Welding current of 200 A leaves a rotating table through a sprung brush and must reach a cable lug held by an M8 bolt. The part lies against the underside of an insulating brush holder, which is the datum (z 0, with y from the brush's centre). Two screws in 9 mm insulating sleeves hold it at y ±36. The brush lead has a 20 x 40 mm tag with an M6 screw at y 0, and two 6 mm ropes that rise from the tag to the brush at y ±15, each inside a spring of 14 mm outside diameter that needs a seat. An earthed steel wall stands at y 55 to 60 and ends at z -66.5; the lug must be reachable below it. One per machine, 1,000 a year.

One strip can seat the springs, take the tag and carry the current, so I use copper 28 x 4 mm, laser cut with a single bend. The downward leg stands at y 47 to 51, 4 mm from the earthed wall. Its M8 hole is at z -85, which leaves the lug and spanner free below the wall.

Each rope gets a 7 mm slot open to one side. The ready-made lead, with its tag and ropes in one piece, then slips in sideways, and the springs still rest on copper around the slots. Beside a slot 10.5 x 4 = 42 mm² remains, or 4.8 A/mm² over a neck only 7 mm long; the full strip runs at 1.8 A/mm².

The sleeve holes are 9.3 mm, and an 8.7 mm hole takes a clinch nut for the tag's M6 screw, as 4 mm of soft copper is a poor thread. The sleeve holes are drilled after bending, because one of them ends only about 2 mm from the bend and would be pulled out of round.

The part in FreeCAD (millimetres):

```python
"""Return bar. Seats the brush's springs and tag, and hangs below the earthed wall for the lug of the welder's return lead."""

import FreeCAD as App
import Part
from FreeCAD import Vector

CLEAR = {3: 3.4, 4: 4.5, 5: 5.5, 6: 6.6, 8: 9, 10: 11}
CLINCH = {5: (6.4, 8.7, 2), 6: (8.7, 11, 4)}  # clinch nuts: hole, across, high
ROPES = [(0, -15), (0, 15)]
HOLDER_T = 28
HOLDER_W = 86
HOLDER_SCREWS = [(0, -36), (0, 36)]
BAR_T = 4
BAR_Y = 51
BAR_DROP = 98
TERMINAL_Z = -85
INSULATOR = (6.2, 9, 6.8, 13, 3)


def folded(a, b, c, t, width):
    """Sheet bent square round the outside corner b, from a to c; the inside radius is one thickness."""
    u = (a - b).normalize()
    v = (c - b).normalize()
    centre = b + (u + v) * (2 * t)
    middle = (u + v).normalize()
    outer = [b + u * (2 * t), centre - middle * (2 * t), b + v * (2 * t)]
    inner = [outer[2] + u * t, centre - middle * t, outer[0] + v * t]
    edges = [
        Part.LineSegment(a, outer[0]).toShape(),
        Part.Arc(*outer).toShape(),
        Part.LineSegment(outer[2], c).toShape(),
        Part.LineSegment(c, c + u * t).toShape(),
        Part.LineSegment(c + u * t, inner[0]).toShape(),
        Part.Arc(*inner).toShape(),
        Part.LineSegment(inner[2], a + v * t).toShape(),
        Part.LineSegment(a + v * t, a).toShape(),
    ]
    return Part.Face(Part.Wire(edges)).extrude(Vector(width, 0, 0))


def hole(d, x, y):
    return Part.makeCylinder(d / 2, BAR_T, Vector(x, y, -BAR_T))


x0 = -HOLDER_T / 2
bar = folded(
    Vector(x0, BAR_Y, -BAR_DROP),
    Vector(x0, BAR_Y, 0),
    Vector(x0, -HOLDER_W / 2 - 2, 0),
    BAR_T,
    HOLDER_T,
)

cuts = [hole(INSULATOR[1] + 0.3, x, y) for x, y in HOLDER_SCREWS]
cuts.append(hole(CLINCH[6][0], 0, 0))

slot = Part.makeBox(HOLDER_T + 3.5, 7, BAR_T, Vector(-HOLDER_T, -3.5, -BAR_T))
upright = [e for e in slot.Edges if abs(e.CenterOfMass.z + BAR_T / 2) < 0.01]
slot = slot.makeFillet(3, upright)
cuts += [slot.translated(Vector(x, y, 0)) for x, y in ROPES]

cuts.append(Part.makeCylinder(CLEAR[8] / 2, BAR_Y, Vector(0, 0, TERMINAL_Z), Vector(0, 1, 0)))

result = bar.cut(cuts)
Part.show(result)
```
